- Job: clamps a pivot bearing's inner ring against the shoulder of a spigot, from below, and turns with them.
- Datum: the inner ring's lower face, on the axis.
- Inner ring: bore 20 mm with a 0.4 mm chamfer, 27.2 mm outside.
- Spigot: its end lies 0.2 mm above the datum, with an M4 thread on the axis.
- Standing parts: the outer ring begins at 28.2 mm diameter; the recess below is 30 mm wide and 5 deep. Four M3 cap heads, 5.5 mm across and 10 mm from both centre lines, stand 0.5 mm above its floor.
- Pull: up to 265 N when a load sits on the table's far corner.
- 240 a year; put together in the hand before the pivot goes in.

This is a disc 26 mm across and 4 mm thick, turned from free-cutting steel bar. The turned face is the one that bears on the ring, since it comes off the lathe square.

At 26 mm it covers most of the inner ring, yet stays 1.1 mm inside the standing outer ring. The contact, from 20.8 to 26 mm, is 191 mm², so 265 N presses with 1.4 MPa. The spigot ends 0.2 mm short of the ring's face, so the screw's force goes into the ring.

The recess is 5 deep, but the screw heads on its floor leave only 4.5. The disc's rim turns above them and takes 4, which leaves 0.5 mm, so the disc can't be thicker and nothing may stand out below. A countersunk M4 lies flush, and its cone also centres the disc, which needs no spigot or pilot of its own. The countersink, 9 mm wide, goes 2.25 deep and leaves 1.75 mm of metal around the 4.5 mm hole.

The part in build123d (millimetres):

```python
"""Retaining washer. Its screw's countersunk head centres it."""

from build123d import *

CLEAR = {2.5: 2.9, 3: 3.4, 4: 4.5, 5: 5.5, 6: 6.6}
COUNTERSINK = {3: 6.8, 4: 9}  # for ISO 10642 heads
WASHER_D, WASHER_T = 26, 4
DOWN = (Align.CENTER, Align.CENTER, Align.MAX)
Z = Vector(0, 0, 1)


def facing(point, way, across=None):
    """A place whose z points along way."""
    return Location(Plane(point, x_dir=across, z_dir=way))


def hole(d, depth, mouth=0):
    """A hole below each active place, with a lead-in at its mouth."""
    Cylinder(d / 2, depth, align=DOWN, mode=Mode.SUBTRACT)
    if mouth:
        Cone(d / 2, d / 2 + mouth, mouth, align=DOWN, mode=Mode.SUBTRACT)


def countersunk(d, depth):
    hole(CLEAR[d], depth, (COUNTERSINK[d] - CLEAR[d]) / 2)


with BuildPart() as washer:
    Cylinder(WASHER_D / 2, WASHER_T, align=DOWN)
    with Locations(facing((0, 0, -WASHER_T), -Z)):
        countersunk(4, WASHER_T)

result = washer.part
```
